A plug-in surge protector connects through three pins on the back of its board. Design the pin, in a version for line and neutral and another for earth, which must make contact at least 2.5 mm before the others.

Measure from the board's back. The board is 1.6 mm thick with 2.3 mm plated holes. The case's floor lies between 3.0 and 4.2 mm, also with 2.3 mm holes. The socket's face is at 4.4. Its sprung leaves suit a 2 mm pin; they grip fully 6.4 mm behind that face, and the contact's base lies 17.9 behind it.

Each pin is pushed and pulled with up to 15 N when the protector is changed. It carries milliamps, and now and then a surge of some kiloamps for microseconds. Per year: 40,000 for line and neutral, 20,000 for earth.

Both versions are round brass terminal pins, 2 mm across and tinned for soldering, bought as catalogue parts with a collar.

The line and neutral pin reaches 12 mm into the socket, 5.6 mm past the point of full grip. The earth pin reaches 15, so it leads by 3 mm and still stops 2.9 mm short of the contact's base. Overall they are 19 and 22 mm long.

The collar, 3 mm across and 1 long, bears on the board's back. It takes the 15 N of plugging in on the board instead of the solder, and ends 2 mm short of the case's floor. The pull on the way out goes through the solder: 15 N over 2 x π x 1.6 = 10 mm² is 1.5 MPa.

The shank passes 1 mm beyond the board's front for a solder fillet. A 0.9 mm radius on the tip leads it between the leaves.

CAD program (CadQuery, mm):

```python
"""Surge pin for line and neutral; for earth, reach is 15.

Its collar bears on the board's back at z = 0, and the socket lies toward -z.
BOARD_Z (the board's front) and SOCKET_Z (the socket's face) count from another zero, 6.6 in front of the board's back.
"""

import cadquery as cq

PIN_T = 2
PIN_L = 12
BOARD_T = 1.6
BOARD_Z = -5
SOCKET_Z = -11
LEG_L = BOARD_T + 1
reach = PIN_L

leg = cq.Workplane("XY").circle(PIN_T / 2).extrude(LEG_L)
collar = cq.Workplane("XY").circle(1.5).extrude(-1)
shank = cq.Workplane("XY").circle(PIN_T / 2).extrude(-(BOARD_Z - BOARD_T - SOCKET_Z + reach))

pin = leg.union(collar).union(shank)
pin = pin.faces("<Z").edges().fillet(0.9)

result = pin
```
